Design the carrier that holds a mop bucket on a two-wheeled toy trolley and props the trolley up in front when parked. Datum: the floor, midway between two 25 mm uprights at x = ±88. Each upright has two mortises from the front, centred 85 and 142 mm up at x = ±87.8 and ±88.8, 3.4 mm wide, 18.2 mm high, 15.5 mm deep and open at the far end; they lean outward by 1 degree. Between the uprights a ledge, 130 mm wide and 33 mm up, offers support from 13 to 20 mm behind the datum.

The bucket's oval base, 142 x 98 mm, stands 64 mm up and 60 mm forward, and its sides flare by 7 degrees. It leaves forward with its base 119 mm up. The load is 65 N downward. Wheels turn outside x = ±104, and nothing may reach more than 140 mm forward. It gets wet; 100,000 are made a year.

The bucket needs walls round it, a seat under it and a leg to the floor, and one polypropylene moulding with 2 mm walls gives all three. The hollow foot is 50 mm wide and 30 mm deep, from 63 to 93 mm forward, so it stands almost under the bucket's centre and takes most of the load straight to the floor.

Two ribs run from the front wall to the rear edge, at x = ±50. They stiffen the floor and carry the bucket at 64 mm; their horns rise 9 mm beside its base with 0.8 mm of play.

The top edge starts 112 mm up in front, below the departing bucket, and climbs at 24 degrees. At the uprights it is therefore high enough for the upper tongues. Four forked tongues snap through the mortises and catch by 0.8 mm, while the floor's rear rests on the ledge.

Draft of 1 degree lets the deep core out. Slides form the tongues, the two windows in each side and the round boss in front.

CAD program (FreeCAD, mm):

```python
"""Basket."""

import FreeCAD as App
import Part
from FreeCAD import Vector
from math import asin, atan, cos, degrees, radians, sin, tan

WALL = 2
DRAFT, CORE_DRAFT = 1, 0.6
POST_X = 88
POST_R = 12.5
PANEL_Y = 20
TONGUE_H, TONGUE_T, TONGUE_PRONG, TONGUE_BARB = 18, 3.2, 4.5, 0.9
MORTISE_END = 3
BASKET_Z, BASKET_X, BASKET_FRONT, BASKET_R, BASKET_ROUND = 33, 88.5, -118, 43, 14
RIM_Z, RIM_Y, RIM_SLOPE = 112, -122, 24  # the top edge rises toward the frame
BAND_H, BAND_OUT, RIM_ROUND = 27, 2, 1.4
BOSS_Z, BOSS_D, BOSS_H = 100, 18, 2.3
WINDOW_Y, WINDOW_L, WINDOW_H, WINDOW_Z = -49.5, 45, 17, (75, 110)
FOOT_W, FOOT_FRONT, FOOT_BACK, FOOT_RAKE = 50, -93, -63, 10
BASKET_TONGUE_Z = (85, 142)
FLOOR_X = 73  # the floor runs on between the uprights
SEAT_X, SEAT_Z, SEAT_Y, SEAT_L, SEAT_HORN, SEAT_PLAY = 50, 64, -60, 84, 9, 0.8  # two ribs on the floor carry and centre the bucket
OVAL_A, OVAL_B, OVAL_C = 89, 67, 30  # half length, half width, centres of the end arcs
BUCKET_H = 95
BODY_IN, BASE_IN, BASE_ROUND = 7, 18, 8  # how far the bucket's body lies inside that oval, at its top and its base
STEP_Z = 86


def rise(length, angle=DRAFT):
    return length * tan(radians(angle))


def outline(*corners):
    """A polygon; a corner (x, y, r) is rounded."""
    points = [Vector(c[0], c[1], 0) for c in corners]
    bends = []
    for i, c in enumerate(corners):
        p = start = middle = end = points[i]
        if len(c) == 3:
            r = c[2]
            a = (points[i - 1] - p).normalize()
            b = (points[(i + 1) % len(points)] - p).normalize()
            half = a.getAngle(b) / 2
            start, end = p + a * (r / tan(half)), p + b * (r / tan(half))
            middle = p + (a + b).normalize() * (r / sin(half) - r)
        bends.append((start, middle, end))
    edges = []
    for i, (start, middle, end) in enumerate(bends):
        edges.append(Part.LineSegment(bends[i - 1][2], start).toShape())
        if len(corners[i]) == 3:
            edges.append(Part.Arc(start, middle, end).toShape())
    return Part.Wire(edges)


def symmetric(*right):
    return outline(*right, *[(-c[0], *c[1:]) for c in reversed(right) if c[0]])


def across(profile, length):
    """A prism along X, centred, from its outline in Y and Z."""
    face = Part.Face(profile)
    face.Placement = App.Placement(Vector(-length / 2, 0, 0), App.Rotation(Vector(1, 1, 1), 120))
    return face.extrude(Vector(length, 0, 0))


def lengthwise(profile, start, end):
    """A prism along Y from its outline in X and Z."""
    face = Part.Face(profile)
    face.Placement = App.Placement(Vector(0, start, 0), App.Rotation(Vector(1, 0, 0), 90))
    return face.extrude(Vector(0, end - start, 0))


def round_base(shape, r):
    lowest = min(shape.Faces, key=lambda f: f.CenterOfMass.z)
    return shape.makeFillet(r, lowest.Edges)


def dome(r, height):
    ball = (r * r + height * height) / (2 * height)
    return Part.makeSphere(ball, Vector(0, 0, height - ball), Vector(0, 0, 1), degrees(asin(1 - height / ball)), 90, 360)


def basket_side(z):
    return BASKET_X + rise(z - BASKET_Z)


TONGUE_TIP = MORTISE_END + 5.3


def tongue():
    """A forked tongue, seen from the side. Its prongs spring up and down, so that no sway of the basket lifts a barb off."""
    half, catch = TONGUE_H / 2, MORTISE_END + 0.3
    slit, root = half - TONGUE_PRONG, WALL - POST_R  # the gap between the prongs
    return symmetric(
        (half + rise(POST_R + catch, CORE_DRAFT), -POST_R),
        (half, catch),
        (half + TONGUE_BARB, catch),
        (half + TONGUE_BARB, catch + 0.8),
        (half - 0.7, TONGUE_TIP),
        (slit + rise(TONGUE_TIP - root, CORE_DRAFT), TONGUE_TIP),
        (slit, root, 3),
    )


def above_rim(below=0):
    """All the space above the rim's plane, or above a plane that lies lower."""
    space = Part.makeBox(1000, 1000, 1000, Vector(-500, -500, 0))
    return space.rotated(Vector(0, 0, 0), Vector(1, 0, 0), RIM_SLOPE).translated(Vector(0, RIM_Y, RIM_Z - below))


def tub(inset):
    """The basket's body with its foot, filled, and running on past the rear."""
    floor = BASKET_Z + inset

    def walls(front, x):
        grow = rise(inset) - inset
        height = 2 * RIM_Z
        r, top = BASKET_R + grow, floor + height
        top_r = r + rise(height)
        # The axes of the conical corners
        x, front, rear = x - BASKET_R, front + BASKET_R, 100 - BASKET_R
        sides = lengthwise(symmetric((x + r, floor), (x + top_r, top)), front, rear)
        ends = across(outline((front - r, floor), (rear + r, floor), (rear + top_r, top), (front - top_r, top)), 2 * x)
        corners = []
        for cx, cy, turn in ((x, rear, 0), (-x, rear, 90), (-x, front, 180), (x, front, 270)):
            centre = Vector(cx, cy, floor)
            cone = Part.makeCone(r, top_r, height, centre, Vector(0, 0, 1), 90)
            corners.append(cone.rotated(centre, Vector(0, 0, 1), turn))
        return sides.fuse([ends] + corners).removeSplitter()

    def sole(z):
        x, rake = FOOT_W / 2 + rise(z, 2) - inset, FOOT_RAKE * z / BASKET_Z
        plan = symmetric((x, FOOT_FRONT - rise(z, 2) + inset, 8 - inset), (x, FOOT_BACK + rake - inset, 8 - inset))
        return plan.translated(Vector(0, 0, z))

    band = walls(BASKET_FRONT - BAND_OUT, BASKET_X - 0.4).common(above_rim(BAND_H - inset))
    band = round_base(band, 5 - inset)
    band = band.common(Part.makeBox(1000, 1000, 1000, Vector(-500, WINDOW_Y - 1000, -500)))
    foot = Part.makeLoft([sole(inset), sole(floor)], True, True)
    foot_joint = App.BoundBox(-FOOT_W, FOOT_FRONT - 5, floor - 0.1, FOOT_W, 0, floor + 0.1)

    body = round_base(walls(BASKET_FRONT, BASKET_X), BASKET_ROUND - inset)
    body = round_base(body.fuse(foot), 3 - inset)
    body = body.makeFillet(4 + inset, [e for e in body.Edges if foot_joint.isInside(e.CenterOfMass)])
    body = body.fuse(band).cut(above_rim(-10 * inset))
    if not inset:
        rim = max(body.Faces, key=lambda f: f.CenterOfMass.z)
        body = body.makeFillet(RIM_ROUND, rim.Edges)
    return body


def seat_ribs():
    # They stiffen the floor from the front wall to the ledge, and their horns hold the bucket's base
    top = SEAT_Z + SEAT_HORN
    side = outline((BASKET_FRONT - 3, BASKET_Z), (PANEL_Y, BASKET_Z), (SEAT_Y + SEAT_L / 2, top, 3), (SEAT_Y - SEAT_L / 2, top, 3))
    half = (WALL + 0.2) / 2
    top_half = half - rise(top + 1 - BASKET_Z, CORE_DRAFT)
    ribs = []
    for x in (SEAT_X, -SEAT_X):
        section = outline((x - half, BASKET_Z), (x + half, BASKET_Z), (x + top_half, top + 1), (x - top_half, top + 1))
        ribs.append(lengthwise(section, -2 * BASKET_X, 2 * BASKET_X))
    return (
        Part.makeCompound(ribs)
        .common(across(side, 2 * BASKET_X))
        .cut(pail(-SEAT_PLAY).translated(Vector(0, SEAT_Y, SEAT_Z + SEAT_PLAY)))
    )


OVAL_R = OVAL_A - OVAL_C
OVAL_D = (OVAL_C**2 - (OVAL_B - OVAL_R) ** 2) / (2 * (OVAL_B - OVAL_R))  # the side arcs' centres, across the middle
OVAL_JOIN = atan(OVAL_C / OVAL_D)  # where a side arc ends


def oval(out, z):
    """The bucket's four-arc outline, grown by out, at the height z."""
    r = OVAL_R + out
    x, y = OVAL_C + r * sin(OVAL_JOIN), r * cos(OVAL_JOIN)
    points = [
        Vector(x, -y, z),
        Vector(OVAL_A + out, 0, z),
        Vector(x, y, z),
        Vector(0, OVAL_B + out, z),
        Vector(-x, y, z),
        Vector(-OVAL_A - out, 0, z),
        Vector(-x, -y, z),
        Vector(0, -OVAL_B - out, z),
        Vector(x, -y, z),
    ]
    return Part.Wire([Part.Arc(*points[i:i + 3]).toShape() for i in (0, 2, 4, 6)])


def pail(inset):
    """The bucket's body, filled."""
    sections = [oval((BASE_IN - BODY_IN) * z / STEP_Z - BASE_IN - inset, z) for z in (inset, BUCKET_H)]
    return round_base(Part.makeLoft(sections, True, True), BASE_ROUND - inset)


boss = (
    dome(BOSS_D / 2 + 1, BOSS_H + 1)
    .rotated(Vector(0, 0, 0), Vector(1, 0, 0), 90)
    .translated(Vector(0, BASKET_FRONT - BAND_OUT - rise(BOSS_Z - BASKET_Z) + 1, BOSS_Z))
)
plan = symmetric((2 * POST_X, 2 * RIM_Y), (2 * POST_X, -POST_R), (FLOOR_X, -POST_R), (FLOOR_X, PANEL_Y - 0.3))
windows = []
for z in WINDOW_Z:
    front, back = WINDOW_Y - WINDOW_L / 2, WINDOW_Y + WINDOW_L / 2
    low, high = z - WINDOW_H / 2, z + WINDOW_H / 2
    windows.append(across(outline((front, low, 3), (back, low, 3), (back, high, 3), (front, high, 3)), 4 * POST_X))

basket = (
    tub(0)
    .fuse(boss)
    .cut(tub(WALL).cut(seat_ribs()))
    .common(Part.Face(plan).extrude(Vector(0, 0, 2 * RIM_Z)))
    .cut(windows)
)
for z in BASKET_TONGUE_Z:
    # The tongue leans with the basket's side
    profile = Part.Face(tongue())
    profile.Placement = App.Placement(Vector(basket_side(z) - TONGUE_T, 0, z), App.Rotation(Vector(0, 1, 0), 90 + DRAFT))
    prongs = profile.extrude(Vector(TONGUE_T, 0, 0))
    basket = basket.fuse([prongs, prongs.mirror(Vector(0, 0, 0), Vector(1, 0, 0))])

result = basket.removeSplitter()
Part.show(result)
```
